The load deck of our carrier has a frame under its 3 mm plate, and you're doing the member across each end. Datum is its middle, y sideways.

The finished deck is 1,400 mm wide, including a 3 mm closing cap at either end of your piece. 50 mm square tubes running lengthwise butt on its inner side at y ±470 and ±675, flush above and below. It rests on two supports, each from y 445 to 495 on either side. The deck plate is held by M6 screws from above at y ±207 and ±621. An M8 lashing eye with a 6.35 mm pad stands on top at each ±675.

A quarter of the payload, 2.5 kN, may stand on one corner at y 675. Hands grab this edge, and it gets rained on. Two per deck, 240 a year.

The worst load hangs outside the support: 2.5 kN x (675 - 495) mm = 450 N m. A 50 mm square tube with a 2 mm wall has about 5.7 cm³, so it sees 79 MPa. That is a third of what S235 yields at, and the tube lines up with the lengthwise members above and below.

It is sawn square to 1,393.9 mm, which leaves room for the two caps inside 1,400. Running it through in one length lets the side members butt on it without mitres.

A 2 mm wall is too thin for a useful M6 thread, so the four deck screws go into rivet nuts. Their 9 mm holes are countersunk to 12 mm, so that the deck plate lies flat. At ±675 the top wall has an M8 hole, tapped in line with the pad, which gives the eye more thread. The end edges are broken by 0.3 mm.

Rain creeps in past the threads in the top wall, and with both ends capped and no hole below, it would stay there and rust the tube from inside. So the bottom wall has a 5 mm drain hole at each of y ±600, outside the supports. The corner load bends the tube by 2.5 kN x (675 - 600) mm = 188 N m there, less than half of the worst. Hands reach under this edge, so the holes' edges are broken by 0.3 mm too.

The part in CadQuery (millimetres):

```python
"""Rim end, about its middle. It lies along x here, which is the deck's y; z is up."""

import cadquery as cq

SHEET_T = 3.04
EDGE_BREAK = 0.3  # on the cut edges that a hand meets; pieces too large to tumble are brushed to it before the coat
RIVET_NUT_D = 9
RIVET_NUT_HEAD = 12
SIDES = (-1, 1)  # right, left
DECK_W = 1400
RIM, RIM_WALL = 50, 2
RIM_Y = (DECK_W - RIM) / 2
END_SCREW_Y = [(k - 1.5) * 414 for k in range(4)]
VENT, VENT_Y = 5, 600  # drains in the bottom wall, outside the supports

RIM_END_L = DECK_W - 2 * SHEET_T
corner = 1.5 * RIM_WALL

bore = (
    cq.Workplane("XY")
    .box(RIM_END_L, RIM - 2 * RIM_WALL, RIM - 2 * RIM_WALL)
    .edges("|X")
    .fillet(corner - RIM_WALL)
)

top = cq.Workplane("XY", origin=(0, 0, RIM / 2))
bottom = cq.Workplane(cq.Plane(origin=(0, 0, -RIM / 2), xDir=(1, 0, 0), normal=(0, 0, -1)))

result = (
    cq.Workplane("XY")
    .box(RIM_END_L, RIM, RIM)
    .edges("|X")
    .fillet(corner)
    .faces("<X or >X")
    .edges()
    .chamfer(EDGE_BREAK)
    .cut(bore)
    .copyWorkplane(top)
    .pushPoints([(y, 0) for y in END_SCREW_Y])
    .cskHole(RIVET_NUT_D, RIVET_NUT_HEAD, 90, depth=RIM / 2)
    .copyWorkplane(top)
    .pushPoints([(s * RIM_Y, 0) for s in SIDES])
    .hole(8, depth=RIM / 2)  # tapped in line with the corner pad
    .copyWorkplane(bottom)
    .pushPoints([(s * VENT_Y, 0) for s in SIDES])
    .cskHole(VENT, VENT + 2 * EDGE_BREAK, 90, depth=RIM / 2)  # from below
)
```
